This wall braces one side of a cleaning robot's frame and carries its plastic covers. Coordinates: rearward, and up the wall from the ground, mm.

- Frame flanges behind it, M6: (−290,274) (−60,274) (200,274) (330,274) (−319,450) (−290,680) (−261,910) (385,500) (415,790) (446,1080).
- Cover edges: inside radius 136 about lines 126.5 behind the wall's face. Front line: through (−414,470), leaning 6.5° rearward. Top line: through (−290,1068), rising 8°.
- Cover posts, shank 7: (−350,297) (−150,300) (40,303) (142,306) (378,309) (−283,865) (−328,513) (424,1120) (164,1071) (−102,1020) (−161,404) (299,414); front line, run/turn: −22/46° 198/19° 482/48°; top line: 55/42° 312/24° 362/24° 740/44°.
- Console frame: meets the top edge at 55°, two M6, runs 480 and 700, 17 past the line where it touches.
- Sensor lead passes (345,975).
- One fitter lifts it: 15 kg.
- 300 yearly.

Cover posts sit up to 48° round the front and top edges, so the wall has to follow the covers there. I bend both edges through 55° at an outside radius of 126.5 mm, which keeps an even 9.5 mm to the cover. A straight lip of 30 mm continues the top edge and holds two clinch nuts for the console frame.

The sheet is 2.5 mm S235, laser cut, bent in small steps on a press brake and powder coated. Plate rolls won't do: they reach past the corner where the two edges meet, and there the edge bent first, which stands up 67 mm, blocks the second. Eleven strokes of 5° make each bend with a stock sectional punch, at least 100 mm tall, that ends at the corner. That needs no tool made for this part, where pressing in one stroke would. Holes near the bends are drilled afterwards, so they stay round and in place.

A plain sheet would weigh nearly 19 kg. A large window, about 560 mm wide with 40 mm corners, takes out some 5.6 kg and lets the sensor's lead through. What remains is a closed frame round the window, about 13 kg, which still braces the corners.

The part in FreeCAD (millimetres):

```python
"""Side wall. The steel wall that shows as the dark band; its front and top edges follow the shell."""

import math
import FreeCAD as App
import Part
from FreeCAD import Vector

Y = Vector(0, 1, 0)
Z = Vector(0, 0, 1)
sin, cos, tan = (lambda a, f=f: f(math.radians(a)) for f in (math.sin, math.cos, math.tan))


def place(x, y, z, axis=Z, angle=0):
    return App.Placement(Vector(x, y, z), App.Rotation(axis, angle))


SKIN = 4  # formed covers
FACE_LEAN, TOP_SLOPE, REAR_LEAN = 7.2, 8, 6
SHELL_R, SHELL_SINK = 140, 46  # the shell's rounded edge, about a line that lies so far inside the seam
SHELL_TOP = SHELL_R - SHELL_SINK
FRONT_EDGE = place(-414, 470, -SHELL_SINK, Z, -6.5)  # y runs up the front edge
TOP_EDGE = place(-290, 1068, -SHELL_SINK, Z, TOP_SLOPE - 90)  # y runs back along the top edge
WALL_T, WALL_GAP, WALL_ROLL, WALL_LIP = 2.5, 9.5, 55, 30
WALL_OUT = SHELL_TOP - SKIN - WALL_GAP
PANEL_BEVEL = 40
PANEL_OUTLINE = [(-365, 380, 70), (400, 396, 60), (492, 480, 60), (484, 1152, 60), (-285, 1006, 70)]


def on_shell(edge, run, angle):
    return edge * place(0, run, 0, Y, -angle) * place(0, 0, SHELL_R)


def on_side(y, z, out):
    return place(y, z, out)


def on_bevel(edge, run):
    """The foot of a screw cup in the middle of the side panel's bevel; its x points outward."""
    a, b = (Vector(*PANEL_OUTLINE[k % len(PANEL_OUTLINE)][:2], 0) for k in (edge, edge + 1))
    turn = math.degrees(math.atan2(b.y - a.y, b.x - a.x))
    return place(a.x, a.y, WALL_OUT, Z, turn - 90) * place(-PANEL_BEVEL / 2, run, 0)


OVAL_SCREWS = [on_shell(FRONT_EDGE, -22, 46), on_shell(FRONT_EDGE, 482, 48), on_shell(TOP_EDGE, 55, 42)]
SHELL_SCREWS = [on_shell(FRONT_EDGE, 198, 19), on_shell(TOP_EDGE, 312, 24), *(on_side(y, 297 + k * 3, SHELL_TOP) for k, y in enumerate((-350, -150, 40, 142, 378)))]
CAP_SCREWS = [on_shell(TOP_EDGE, 362, 24), on_shell(TOP_EDGE, 740, 44)]
COVER_SCREWS = OVAL_SCREWS + SHELL_SCREWS + CAP_SCREWS
PANEL_CUPS = [on_bevel(4, 140), on_bevel(4, 495), on_bevel(3, 65), on_bevel(3, 330), on_bevel(3, 600), on_bevel(0, 205), on_bevel(0, 665)]
CLINCH = {6: 8.7}  # the holes of self-clinching nuts
WALL = on_side(0, 0, WALL_OUT)
WALL_SCREWS = [*(on_side(y, 274, WALL_OUT) for y in (-290, -60, 200, 330)),
               *(on_side(-337 + (z - 305) * tan(FACE_LEAN), z, WALL_OUT) for z in (450, 680, 910)),
               *(on_side(364 + (z - 305) * tan(REAR_LEAN), z, WALL_OUT) for z in (500, 790, 1080))]
WALL_LIP_FACE = on_shell(TOP_EDGE, 0, WALL_ROLL) * place(0, 0, -SKIN - WALL_GAP)
BRIDGE_SCREWS = [WALL_LIP_FACE * place(-17, run, WALL_T) for run in (480, 700)]


def outline(*corners):
    """A polygon; a corner's third number is its radius."""
    points = [Vector(corner[0], corner[1], 0) for corner in corners]
    radii = [corner[2] if len(corner) > 2 else 0 for corner in corners]
    bends = []
    for k, (point, r) in enumerate(zip(points, radii)):
        before = (points[k - 1] - point).normalize()
        after = (points[(k + 1) % len(points)] - point).normalize()
        half = before.getAngle(after) / 2
        reach = r / math.tan(half)
        middle = point + (before + after).normalize() * (r / math.sin(half) - r)
        bends.append((point + before * reach, middle, point + after * reach))
    edges = []
    for k, (start, middle, end) in enumerate(bends):
        edges.append(Part.LineSegment(bends[k - 1][2], start).toShape())
        if radii[k]:
            edges.append(Part.Arc(start, middle, end).toShape())
    return Part.Face(Part.Wire(edges))


def prism(face, z0, z1):
    """Extrudes a face from z0 to z1."""
    return face.translated(Vector(0, 0, z0)).extrude(Vector(0, 0, z1 - z0))


def holes(places, diameter, frame, depth=30, above=3):
    """Holes along the z axes of places, in a piece that stands at frame."""
    drill = Part.makeCylinder(diameter / 2, depth + above, Vector(0, 0, -depth))
    return [drill.transformed((frame.inverse() * spot).toMatrix()) for spot in places]


def flange(a, b, angle, leg, t, radius):
    """Bends a leg down from the edge a to b of a sheet that lies left of that edge, between z = -t and 0."""
    along = (b - a).normalize()
    out = along.cross(Z)
    way, onward = out * sin(angle) + Z * cos(angle), out * cos(angle) - Z * sin(angle)
    half = out * sin(angle / 2) + Z * cos(angle / 2)
    centre = a - Z * (radius + t)
    inner, outer = centre + way * radius, centre + way * (radius + t)
    corners = [outer, outer + onward * leg, inner + onward * leg, inner]
    low = a - Z * t
    section = Part.Wire([Part.Arc(a, centre + half * (radius + t), outer).toShape(),
                         *(Part.LineSegment(p, q).toShape() for p, q in zip(corners, corners[1:])),
                         Part.Arc(inner, centre + half * radius, low).toShape(),
                         Part.LineSegment(low, a).toShape()])
    return Part.Face(section).extrude(b - a)


def crossing(first, second):
    """Where the y axes of two frames meet."""
    way = first.Rotation.multVec(Y)
    normal = second.Rotation.multVec(Vector(1, 0, 0))
    point = first.Base + way * ((second.Base - first.Base).dot(normal) / way.dot(normal))
    return point.x, point.y


def spot(edge, run):
    point = edge.multVec(Vector(0, run, 0))
    return Vector(point.x, point.y, 0)


front, top = (spot(FRONT_EDGE, -150), spot(FRONT_EDGE, 590)), (spot(TOP_EDGE, -52), spot(TOP_EDGE, 775))
radius = WALL_OUT + SHELL_SINK - WALL_T

wall = prism(outline((front[0].x, front[0].y), (-405, 262, 10), (392, 262, 5), (392, 396), (484, 480, 60), (top[1].x, top[1].y), crossing(TOP_EDGE, FRONT_EDGE)), -WALL_T, 0)
wall = wall.fuse([flange(front[1], front[0], WALL_ROLL, 16, WALL_T, radius),
                  flange(top[1], top[0], WALL_ROLL, WALL_LIP, WALL_T, radius)]).removeSplitter()
wall = wall.cut(prism(outline((-250, 470, 40), (310, 480, 40), (370, 1040, 40), (-190, 940, 40)), -5, 1))
wall = wall.cut(holes(WALL_SCREWS, 6.6, WALL, 5))
wall = wall.cut(holes(BRIDGE_SCREWS, CLINCH[6], WALL, 8))
wall = wall.cut(holes(COVER_SCREWS + PANEL_CUPS, 7.1, WALL, 20))

result = wall.removeSplitter()
Part.show(result)
```
